This is the last gear in the train that turns an actuator's limit-switch cams, 293° for a full stroke. A 12-tooth pinion of module 0.6, shifted by +0.3, drives it from 20.4 mm away. From the gear's rear face the pinion's teeth run from -0.5 to 2.9 mm. The gear must grip the knurled end of a brass sleeve, 6.08 mm across and 3.8 long, and carry it round without slipping. A steel plate at 3.9 mm, with an 8.4 mm hole for the sleeve, is all that keeps the gear from moving forward. The load is two switch rollers, in a dry space; 4,000 a year.

Acetal suits a slow, dry, lightly loaded gear, and moulding gives its 56 teeth at no extra work. They are shifted by -0.3 to match the pinion at 20.4 mm, and thinned by 0.08 mm for backlash. The wheel is 2.5 mm wide, inside the pinion's length.

A web of 2.5 mm would grip the sleeve over too short a length, so a hub carries the bore on to 3.8 mm, the full length of the knurl. The 6 mm bore is 0.08 mm under the sleeve, and the knurl bites into it.

The hub is 11 mm across at its foot, wider than the plate's 8.4 mm hole. It therefore rubs on the plate after 0.1 mm and keeps the gear in mesh with no extra washer.

The model, in FreeCAD:

```python
"""Cam drum."""

import math

import FreeCAD as App
import Part
from FreeCAD import Vector


def polar(radius, angle):
    return Vector(radius * math.cos(math.radians(angle)), radius * math.sin(math.radians(angle)), 0)


def tip_diameter(module, teeth, shift):
    return module * (teeth + 2 + 2 * shift)


BOSS_DRAFT = 4
SHIFT = 0.3
CAM_STAGE = (0.6, 12, 56)
CAM_BACKLASH = 0.08
CAM_WHEEL_W = 2.5
DRUM_D = 8
DRUM_BORE = 6
DRUM_HUB_L = 3.8


def gear_outline(module, teeth, shift, backlash):
    """Involute teeth of 20 degrees, the first on +x."""
    pitch_r, pressure = module * teeth / 2, math.radians(20)
    base_r, tip_r = pitch_r * math.cos(pressure), tip_diameter(module, teeth, shift) / 2
    root_r, fillet_r = tip_r - 2.25 * module, 0.25 * module
    thickness = module * (math.pi / 2 + 2 * shift * math.tan(pressure)) - backlash

    def half_angle(r):
        roll = math.acos(min(base_r / r, 1))
        return math.degrees(thickness / (2 * pitch_r) + math.tan(pressure) - pressure - math.tan(roll) + roll)

    def flank_edge(middle, side):
        curve = Part.BSplineCurve()
        curve.interpolate([polar(r, middle + side * a) for r, a in [(root_r, toe), blend, *flank]])
        return curve.toShape()

    foot_r = root_r + fillet_r
    flank = [(r, half_angle(r)) for r in (foot_r + (tip_r - foot_r) * k / 4 for k in range(5))]
    toe = flank[0][1] + math.degrees(fillet_r / root_r)
    blend = (root_r + 0.3 * fillet_r, flank[0][1] + 0.3 * math.degrees(fillet_r / root_r))
    edges = []
    for k in range(teeth):
        middle = 360 * k / teeth
        edges.append(flank_edge(middle, -1))
        edges.append(Part.Arc(*(polar(tip_r, middle + side * flank[-1][1]) for side in (-1, 0, 1))).toShape())
        edges.append(flank_edge(middle, 1))
        edges.append(Part.Arc(*(polar(root_r, middle + a) for a in (toe, 180 / teeth, 360 / teeth - toe))).toShape())
    return Part.Face(Part.Wire(edges))


def wheel_of(stage):
    return stage[0], stage[2], -SHIFT


wheel = gear_outline(*wheel_of(CAM_STAGE), CAM_BACKLASH).extrude(Vector(0, 0, CAM_WHEEL_W))

boss_r = (DRUM_D + 3) / 2
boss_l = DRUM_HUB_L - CAM_WHEEL_W
boss = Part.makeCone(
    boss_r, boss_r - boss_l * math.tan(math.radians(BOSS_DRAFT)), boss_l, Vector(0, 0, CAM_WHEEL_W)
)

bore = Part.makeCylinder(DRUM_BORE / 2, DRUM_HUB_L + 2, Vector(0, 0, -1))

result = wheel.fuse(boss).removeSplitter().cut(bore)
Part.show(result)
```
